Please design the carrier for a bogie pivot bearing. It lives in a 4 mm gap between two upright aluminium plates of a rover's suspension arm, and the plates close both faces of the gap, except for a hole round the pivot: 16.5 mm in the outer plate and 15.2 mm in the inner one. Both holes clear the bearing's inner ring.

The bearing is 12.7 x 19.05 x 4 mm. Its outer ring must stay put while the axle slides through by hand. Two #6-32 screws, 6.35 mm long, come through the outer plate, which is 2.5 mm thick. They lie 19.05 mm either side of the pivot. Along that line, spacers begin 25.1 mm from the pivot, and the plates are 31.75 mm wide.

With a whole side's weight on the outboard wheel, the worse bearing of the pair sees about 130 N across its axis. Grit is likely. We build four a year.

The gap and the bearing are both 4 mm, so the block is a 4 mm plate with a through bore, and the two arm plates act as the bearing's shoulders. A stepped seat wouldn't fit in that thickness.

I mill it from 6061-T6, because the bore needs a press fit: 19.03 mm for a 19.05 mm ring, with a 0.3 mm lead-in at one mouth. At 130 N the seat sees 130 / (19 x 4) = 1.7 MPa.

The outline is 48 x 30 mm. Its ends stop 1.1 mm short of the nearest spacers, and its sides stay within the plates. That leaves 5.5 mm of metal beside the bore, so pressing the ring in doesn't spread it much.

The screw holes are tapped right through, about five turns of thread. A 6.35 mm screw passes 2.5 mm of plate and ends just inside the block, clear of the inner plate.

The part in CadQuery (millimetres):

```python
"""Bogie block."""

import cadquery as cq

GRID = 38.1
SCREW = 3.5
LEAD_IN = 0.3
BLOCK_CORNER = 3.5
PIVOT_SEAT = 19.03
BOGIE_GAP = 4
BOGIE_BLOCK = (48, 30)


def turned_sketch(profile):
    """A half section from (r, z) points, to revolve about z."""
    return cq.Workplane("XZ").polyline(profile).close()


def seat_profile(d, top, depth):
    """A bore with a lead-in at its mouth, as a half section."""
    return [(0, top), (d / 2 + LEAD_IN, top), (d / 2, top - LEAD_IN), (d / 2, top - depth), (0, top - depth)]


seat = turned_sketch(seat_profile(PIVOT_SEAT, BOGIE_GAP, BOGIE_GAP)).revolve(360, (0, 0, 0), (0, 1, 0))

result = (
    cq.Workplane("XY")
    .box(*BOGIE_BLOCK, BOGIE_GAP, centered=(True, True, False))
    .edges("|Z")
    .fillet(BLOCK_CORNER)
    .faces(">Z")
    .workplane(origin=(0, 0, BOGIE_GAP))
    .rarray(GRID, 1, 2, 1)
    .hole(SCREW)
    .cut(seat)
)
```
